Low at the back of a squat rack, three tubes meet: a leg from the front, a leaning brace, and a crossbar from behind. The owner bolts them together. This bracket is the welded end of the leg and, in a second copy, of the crossbar. Datum: the joint's centre on the brace.

- The brace is 80 mm wide and 40 mm deep, with flat front and rear faces. One bracket sits on each.
- Four M10 carriage bolts pass through all three pieces, at ±45 mm along the brace and ±20 mm across. Their square necks are 10 mm wide and must not turn.
- The leg's end covers 80 mm across and 43 mm along the brace. It is a tube closed at both ends, with four 11 mm bolt holes about halfway along, and needs a vent at this end for coating.
- The crossbar lies across the joint. It is 40 mm high at the rack's left joint; at the right one it is 30 mm high and is welded on through a 5 mm packer.
- A sideways push on the rack twists the joint with 169 Nm in the plane of the bolts.
- Make 40,000 a year.

One bracket serves both places, which doubles the run on one tool. It is a U of 3 mm S235, 120 mm long and 87 mm wide outside. Its 81 mm opening slips over the 80 mm brace with room for paint and scatter, so the wings locate the joint while the owner puts in the bolts. The wings also stiffen the web. They stand about 19 mm high in the middle and fall in a curve to 10 mm at the ends.

Four 11 mm square holes hold the bolts' necks, so the nuts need only one spanner. Each bolt lies 49 mm from the centre and takes 169 / (4 × 0.049) = 860 N, which is little for M10. A 12 mm hole in the middle vents the leg.

A progressive die pierces, trims and bends the bracket. The inside bend radius equals the thickness, and the holes keep clear of the bends.

CAD program (FreeCAD, mm):

```python
"""Flange. The origin is the middle of the web's outer face, 23 mm from the joint's centre in the brace; x runs along the brace, z towards it."""

from math import atan2, cos, pi, sin, tan

import FreeCAD as App
import Part
from FreeCAD import Vector

SHEET, BEND_R = 3, 3  # thickness and inside bend radius
FRAME_W = 80
U_IN = FRAME_W + 1  # room for coat and scatter
U_OUT = U_IN + 2 * SHEET
BOLT_PITCH, CARRIAGE_X = 90, 20
SQUARE_HOLE = 11
FLANGE_L = 120
VENT_D = 12  # in the middle of each bracket

FLANGE_WING = [(FLANGE_L / 2, 10, 4), (0, 25, 200), (-FLANGE_L / 2, 10, 4)]
FLANGE_HOLES = [(a * BOLT_PITCH / 2, b * CARRIAGE_X) for a in (-1, 1) for b in (-1, 1)]


def rounded_block(width, z, radius):
    """A long block that stands on height z, with its two lower edges along x rounded."""
    block = Part.makeBox(200, width, 200, Vector(-100, -width / 2, z))
    edges = [e for e in block.Edges if e.BoundBox.ZMax < z + 1 and e.BoundBox.XLength > 100]
    return block.makeFillet(radius, edges)


# A U that fits over the frame tube: its web lies on z = 0, its bends run along x.
inside = rounded_block(U_IN, SHEET, BEND_R)
u = rounded_block(U_OUT, 0, BEND_R + SHEET).cut(inside)

# side view of the wings, with the tangent points of their rounded corners
(half, side_h, corner_r), (_, peak_h, crown_r), _ = FLANGE_WING
slope = atan2(peak_h - side_h, half)
reach = corner_r * tan((pi / 2 - slope) / 2)
corner_x, corner_z = half - reach * cos(slope), side_h + reach * sin(slope)
crown_x = crown_r * sin(slope)
crown_z = peak_h - crown_x * tan(slope)
top = peak_h - crown_r * (1 / cos(slope) - 1)

# middle of the corner's arc
mid_angle = (pi / 2 - slope) / 2
mid_x = half - corner_r * (1 - cos(mid_angle))
mid_z = side_h - reach + corner_r * sin(mid_angle)


def point(x, z):
    return Vector(x, -U_OUT, z)


def line(a, b):
    return Part.LineSegment(point(*a), point(*b)).toShape()


def arc(a, b, c):
    return Part.Arc(point(*a), point(*b), point(*c)).toShape()


outline = Part.Wire([
    line((-half, 0), (half, 0)),
    line((half, 0), (half, side_h - reach)),
    arc((half, side_h - reach), (mid_x, mid_z), (corner_x, corner_z)),
    line((corner_x, corner_z), (crown_x, crown_z)),
    arc((crown_x, crown_z), (0, top), (-crown_x, crown_z)),
    line((-crown_x, crown_z), (-corner_x, corner_z)),
    arc((-corner_x, corner_z), (-mid_x, mid_z), (-half, side_h - reach)),
    line((-half, side_h - reach), (-half, 0)),
])
wings = Part.Face(outline).extrude(Vector(0, 2 * U_OUT, 0))

vent = Part.makeCylinder(VENT_D / 2, SHEET)

bolt_hole = Part.makeBox(
    SQUARE_HOLE, SQUARE_HOLE, SHEET, Vector(-SQUARE_HOLE / 2, -SQUARE_HOLE / 2, 0)
)
bolt_hole = bolt_hole.makeFillet(
    0.8, [e for e in bolt_hole.Edges if e.BoundBox.ZLength > SHEET / 2]
)
bolt_holes = [bolt_hole.translated(Vector(x, y, 0)) for x, y in FLANGE_HOLES]

result = u.common(wings).cut([vent] + bolt_holes)
Part.show(result)
```
